The middle one of three nested table shrouds must rise half as far as the table does, so this part hangs it on the lift's centre axle, which does just that. Heights are from the floor with the table down, and distances from its middle. A 20 mm axle stub sticks out from 211.5 to 220 mm at a height of 190 mm; as it rises it also wanders 109 mm sideways from the centreline, to the left at the front of the table and to the right when seen from the rear. The shroud's inner face lies at 313 mm, with screw holes for M4 at a height of 325 mm, 90 mm to either side. Half a shroud weighs about 50 N. The halves are joined at the table's ends, where a glide at each end, 25 mm high and at a height of 120 mm, runs on the fixed plinth 538 mm out with 0.3 mm of play. The plinth is 1.5 mm sheet, 305 mm high and held only at its foot. The upper shroud, which rises with the table, leaves 18.7 mm round the middle one's ends. Moving arms fill the space inside 209 mm, and a plate lies 368 mm up. Make 800 a year, the same for front and rear.

The part bridges about 100 mm from the axle to the shroud and must let the axle wander while it lifts. A folded strip does both: 4 mm S235, 280 mm wide, with one leg at the axle, a level top at 352 mm and a short flange down the shroud's inner face. The top stays 16 mm under the plate.

The inner leg stands at 212 to 216 mm, outside the moving arms and fully on the stub. It has a level slot 20.4 mm high for the 20 mm stub. The slot is 243 mm long and centred, although one side uses only half of it, so the same piece fits front and rear. At full height the stub still has 3 mm to the slot's end.

The slot doesn't keep the shroud level, though: it can turn on the round stub. At full height the weight, about 150 N with both lifters, lies 109 mm beside the stub, and the play of the end glides alone lets the shroud tip by about 1 degree, or 20 mm from end to end. More glides higher up, on the inside of the upper shroud, wouldn't cure that: with 220 mm between upper and lower ones they'd still press with 75 N, which bends the plinth's free edge by some 10 mm. So the designers of the middle shroud, the plinth and the plate are asked for a cord at each end of the shroud, in the 20 mm between plinth and shroud. It runs from the plinth's top edge down round a 20 mm pulley on the shroud, at a height of 120 mm and 50 mm beside the end's middle, clear of the glide, and up to a screw eye in the plate, which rises with the table. The eye sets the cord's length. The pulley then rises half as far as the table, to 288 mm, still below the plinth's edge, and the end that would sink hangs on its cord with only 25 N. This part lies well clear of the cords and needs no change for them.

Two M4 threads in the outer flange take the shroud's screws. Laser and brake make the part; threads and holes beside a bend are drilled afterwards.

The part in build123d (millimetres):

```python
"""Shroud lifter. Hangs the middle shroud on the scissor's axle, which rises half as far as the table."""

import math
from build123d import *

def pm(*values):
    """Each value to both sides."""
    return tuple(s * v for v in values for s in (-1, 1))


def grid(xs, ys, zs):
    xs, ys, zs = (v if isinstance(v, (tuple, list)) else (v,) for v in (xs, ys, zs))
    return [(x, y, z) for x in xs for y in ys for z in zs]


def frame(origin, z, x=None):
    return Plane(origin, x_dir=x or (RIGHT if abs(z[0]) < 0.9 else BACK), z_dir=z).location


UP = (0, 0, 1)
RIGHT = (1, 0, 0)
BACK = (0, 1, 0)
FRONT = (0, -1, 0)
CUT = Mode.SUBTRACT
TABLE_LIFT = 335
BASE_T, LIFT_Z, LIFT_T, SHROUD_T = 12, 380, 12, 1.5
MIDDLE_SHROUD = (1119.6, 629.6, 50, 105, 358)
SCISSOR_L = 850
SCISSOR_X = -400
TRACK_AXLE = 36
SCISSOR_LOW, SCISSOR_HIGH = BASE_T + TRACK_AXLE, LIFT_Z - LIFT_T - TRACK_AXLE
SCISSOR_ANGLES = [math.asin((SCISSOR_HIGH - SCISSOR_LOW + lift) / SCISSOR_L) for lift in (0, TABLE_LIFT)]
SCISSOR_MIDDLES = [Vector(SCISSOR_X + SCISSOR_L / 2 * math.cos(a), 0, SCISSOR_LOW + SCISSOR_L / 2 * math.sin(a)) for a in SCISSOR_ANGLES]
LIFTER_Y = 212
LIFTER_SCREWS = grid(pm(90), 0, 325)


def shape(corners):
    """A face through corners (u, v) or (u, v, radius)."""
    marks, edges = [], []
    for k, corner in enumerate(corners):
        here = Vector(*corner[:2])
        a, b = ((Vector(*corners[(k + s) % len(corners)][:2]) - here).normalized() for s in (-1, 1))
        r, half = corner[2] if len(corner) > 2 else 0, math.radians(a.get_angle(b)) / 2
        marks.append([here + a * (r / math.tan(half)), here + (a + b).normalized() * (r / math.sin(half) - r), here + b * (r / math.tan(half))] if r else [here])
    for mark, after in zip(marks, marks[1:] + marks[:1]):
        if len(mark) == 3:
            edges.append(Edge.make_three_point_arc(*mark))
        if (after[0] - mark[-1]).length > 1e-6:
            edges.append(Edge.make_line(mark[-1], after[0]))
    return Face(Wire(edges))


def rect(u0, u1, v0, v1, r=0):
    return shape([(u0, v0, r), (u1, v0, r), (u1, v1, r), (u0, v1, r)])


def strip(line, t, r=None):
    """Section of folded sheet: the metal lies left of the line; r is the inside radius."""
    r, line = r or t, [Vector(*p) for p in line]
    normals = [Vector(0, 0, 1).cross(b - a).normalized() for a, b in zip(line, line[1:])]
    near, far = [], []
    for p, a, b in zip(line, normals[:1] + normals, normals + normals[-1:]):
        q, turn = p + (a + b) * (t / (1 + a.dot(b))), round(a.cross(b).Z, 6)
        near.append((p.X, p.Y, turn and r + t * (turn > 0)))
        far.append((q.X, q.Y, turn and r + t * (turn < 0)))
    return shape(near + far[::-1])


def laid(sketch, axis, at):
    """A sketch set square to an axis; its u, v are y, z for X; x, z for Y; x, y for Z."""
    return sketch.moved({"X": Plane.YZ.offset(at), "Y": Plane.XZ.offset(-at), "Z": Plane.XY.offset(at)}[axis].location)


def prism(sketch, axis, start, end, mode=Mode.ADD):
    faces = [laid(face, axis, min(start, end)) for face in (sketch if isinstance(sketch, list) else [sketch])]
    extrude(faces, abs(end - start), dir={"X": RIGHT, "Y": BACK, "Z": UP}[axis], mode=mode)


def turned(profile, places=(Location(),), mode=Mode.ADD):
    """A revolve of corners (radius, z) about the z axis of each place."""
    solid = Solid.revolve(laid(shape(profile), "Y", 0), 360, Axis.Z)
    add([solid.moved(place) for place in places], mode=mode)


def barrel(d, z0, z1, bore=0, edge=0):
    """The profile of a cylinder or tube, with chamfered outer edges."""
    outer = [(d / 2 - edge, z0), (d / 2, z0 + edge), (d / 2, z1 - edge), (d / 2 - edge, z1)] if edge else [(d / 2, z0), (d / 2, z1)]
    return [(bore / 2, z0), *outer, (bore / 2, z1)]


HOLE_TABLE = []  # kind, mouth, the way its face looks, size and depth of every hole


def hole_feature(kind, points, out, size, depth, profile):
    HOLE_TABLE.extend((kind, Vector(*p), Vector(*out), size, depth) for p in points)
    turned(profile, [frame(p, out) for p in points], CUT)


def holes(points, out, d, depth):
    """Holes into a face that looks toward out."""
    hole_feature("plain", points, out, d, depth, barrel(d, -depth, 0))


wall, (low, high) = SHROUD_T - MIDDLE_SHROUD[1] / 2, SCISSOR_MIDDLES
with BuildPart() as lifter:
    prism(strip([(-LIFTER_Y, low.Z - 24), (-LIFTER_Y, 352), (wall, 352), (wall, 312)], 4), "X", *pm(140))
    prism(rect(*pm(13 - high.X), low.Z - 10.2, low.Z + 10.2, 10), "Y", -LIFTER_Y - 4, -LIFTER_Y, CUT)
    holes([(x, wall, z) for x, _, z in LIFTER_SCREWS], FRONT, 4, 4)

result = lifter.part
```
